On a robot's counterbalance, a 36 mm rod pulls out of an oil cylinder against gas pressure, and the head closes the rod's end and leads the oil to two accumulators. Its neighbours are the barrel (80 mm outside, 63 mm bore), a rod bush 46 mm across and 18 mm long, a 36 × 46 × 7 mm rod seal, and a bellows whose cuff fits an 80 mm nose. The accumulators, 128 mm across their weld and with M18 × 1.5 studs, lie beside the barrel and parallel to it, one on each side. A pressure gauge and a fill valve, both G1/4, join the same oil. Pressure reaches 220 bar many times a shift. As the oil also gets behind the barrel's end, it pushes head and barrel apart with 88 kN. Build rate: 800 a year.

One block holds barrel, rod guide and all the oil passages, so there are no pipes to leak. It is flame-cut from S355 plate, which welds well to the barrel, then milled and bored.

The body is 100 mm round, with two arms 44 mm wide and 36 mm thick. The accumulator ports sit 106 mm from the axis, which leaves 2 mm between the vessels' welds and the barrel. That makes the arms 256 mm long overall.

From the barrel's side, the bores step down: a socket of 80.2 mm, 10 mm deep, for the barrel; a 52 mm oil chamber to 26 mm; a 46 mm seat for bush and seal to 52 mm; and a 36.3 mm hole for the rod. This last hole starts square, with its edge broken by 0.2 mm at most. The 1 mm lead-in of the other bores would open it to 38.3 mm right behind the rod seal, so the gap round the rod there would be 1.15 mm instead of 0.15 mm, and 220 bar would press the seal into it and wear it away. A 10.5 mm channel is drilled in from the end of each arm until it opens into the chamber, and plugged at M12 × 1.5. Accumulators, gauge and valve meet these channels at right angles. The 80 mm nose takes the bellows.

The model, in CadQuery:

```python
"""Cylinder head."""

import math
import cadquery as cq

LEAD_IN = 1  # chamfer of seats and spigots
DRILL_POINT = 118
FINE_PITCH = 1.5
GAS_THREAD = (13.16, 1.337)  # G1/4

BARREL = 80
ROD = 36
BARREL_TO = 440
HEAD_FROM = 430
HEAD_LENGTH = 60
HEAD_D = 100
HEAD_ARM = (256, 44)
ARM_LENGTH = 36
CHAMBER = (52, 26)
GLAND = (46, 52)
CHANNEL = 19
ACCUMULATOR = 106
PORT = 18
SERVICE = 72
PLUG = 12


def tapped_holes(at, points, d, depth, pitch, drilled):
    """Tapped holes with their drill points, going down from the plane `at`."""
    drill = round(d - pitch + 0.01, 1)
    tip = drilled + drill / 2 / math.tan(math.radians(DRILL_POINT / 2))
    tool = (
        cq.Workplane("XZ")
        .polyline([(0, 0), (d / 2, 0), (d / 2, -depth), (drill / 2, -depth), (drill / 2, -drilled), (0, -tip)])
        .close()
        .revolve(360, (0, 0, 0), (0, 1, 0))
        .val()
    )
    return cq.Workplane(at).pushPoints(points).eachpoint(lambda loc: tool.moved(loc), True)


# arms and barrel end
head = (
    cq.Workplane("XY")
    .circle(HEAD_D / 2)
    .extrude(ARM_LENGTH)
    .union(cq.Workplane("XY").rect(*HEAD_ARM).extrude(ARM_LENGTH))
)
head = head.edges("|Z").filter(lambda e: abs(e.Center().x) < HEAD_D / 2).fillet(14)
head = head.edges("|Z").filter(lambda e: abs(e.Center().x) > HEAD_D).fillet(4)
head = head.union(
    cq.Workplane("XY", origin=(0, 0, ARM_LENGTH)).circle(BARREL / 2).extrude(HEAD_LENGTH - ARM_LENGTH)
)

# seats of barrel, chamber and gland, each with a lead-in
barrel_r = (BARREL + 0.2) / 2
barrel_depth = BARREL_TO - HEAD_FROM
chamber_r = CHAMBER[0] / 2
gland_r = GLAND[0] / 2
rod_r = (ROD + 0.3) / 2  # no lead-in: it starts square behind the rod seal, its edge broken by 0.2 at most
bore = (
    cq.Workplane("XZ")
    .polyline([
        (0, 0),
        (barrel_r + LEAD_IN, 0),
        (barrel_r, LEAD_IN),
        (barrel_r, barrel_depth),
        (chamber_r + LEAD_IN, barrel_depth),
        (chamber_r, barrel_depth + LEAD_IN),
        (chamber_r, CHAMBER[1]),
        (gland_r + LEAD_IN, CHAMBER[1]),
        (gland_r, CHAMBER[1] + LEAD_IN),
        (gland_r, GLAND[1]),
        (rod_r, GLAND[1]),
        (rod_r, HEAD_LENGTH),
        (0, HEAD_LENGTH),
    ])
    .close()
    .revolve(360, (0, 0, 0), (0, 1, 0))
)
head = head.cut(bore)

# channels
for side in (1, -1):
    end = cq.Plane((side * HEAD_ARM[0] / 2, 0, CHANNEL), (0, side, 0), (side, 0, 0))
    head = head.cut(tapped_holes(end, [(0, 0)], PLUG, 15, FINE_PITCH, 105))

# accumulators
underside = cq.Plane((0, 0, 0), (1, 0, 0), (0, 0, -1))
head = head.cut(
    tapped_holes(underside, [(ACCUMULATOR, 0), (-ACCUMULATOR, 0)], PORT, 13, FINE_PITCH, 20)
)

# service
arm_side = cq.Plane((0, HEAD_ARM[1] / 2, CHANNEL), (1, 0, 0), (0, 1, 0))
head = head.cut(
    tapped_holes(arm_side, [(SERVICE, 0), (-SERVICE, 0)], GAS_THREAD[0], 13, GAS_THREAD[1], 22)
)

result = head
```
